- The contact face of a sprung side buffer on a floating rail frame.
- It meets a fixed steel nose, 40 mm wide and 60 mm high, with up to 600 N. The nose may slide 10 mm either way along the pad, and 10 mm up or down.
- Datum: the centre of the buffer's end plate, which is 96 mm long and 88 mm high.
- The contact face must lie 25 mm out from that plate; a packer fills the first 8 mm.
- Two M8 cap screws, 76 mm apart on the long centre line, hold pad and packer. Their heads are 13 mm across.
- The buffer hangs on its spring alone, so weight makes it droop.
- Damp and dust; 160 a year.

The face is rubbed by a steel nose, so paint would soon be gone. I use bare stainless 304. Flat bar needs little milling and no tooling for 160 a year.

The thickness follows from the stack: 25 less 8 is 17 mm. The pad is as long as the end plate, 96 mm, to take in both screws. It is only 30 mm high, because every gram adds to the droop and the 60 mm nose still covers most of it when it droops and moves 10 mm up or down.

The two 9 mm holes are plain, and the screw heads stay on top. Between the heads 63 mm is free. The nose needs 40 mm plus 10 mm each way, so it passes with 1.5 mm to spare on either side. That is tight, and counterbores would be the answer if the nose grew. A 2 mm chamfer round the face keeps its edges from catching.

The model, in CadQuery:

```python
"""Pad. The origin is the centre of its back, on the packer, 8 mm out from the end plate; X runs along the pad, Y up and Z out to the contact face."""

import cadquery as cq

END_PLATE_L = 96
PAD_H, PAD_T, PAD_CHAMFER, PAD_SCREW, PAD_SCREW_PITCH = 30, 17, 2, 8, 76
CLEARANCE = {6: 6.6, 8: 9, 10: 11}
PAD_SCREWS = [(s * PAD_SCREW_PITCH / 2, 0) for s in (-1, 1)]

pad = (
    cq.Workplane("XY")
    .box(END_PLATE_L, PAD_H, PAD_T, centered=(True, True, False))
    .faces(">Z")
    .edges()
    .chamfer(PAD_CHAMFER)
    .faces(">Z")
    .workplane(origin=(0, 0, PAD_T))
    .pushPoints(PAD_SCREWS)
    .hole(CLEARANCE[PAD_SCREW])
)

result = pad
```
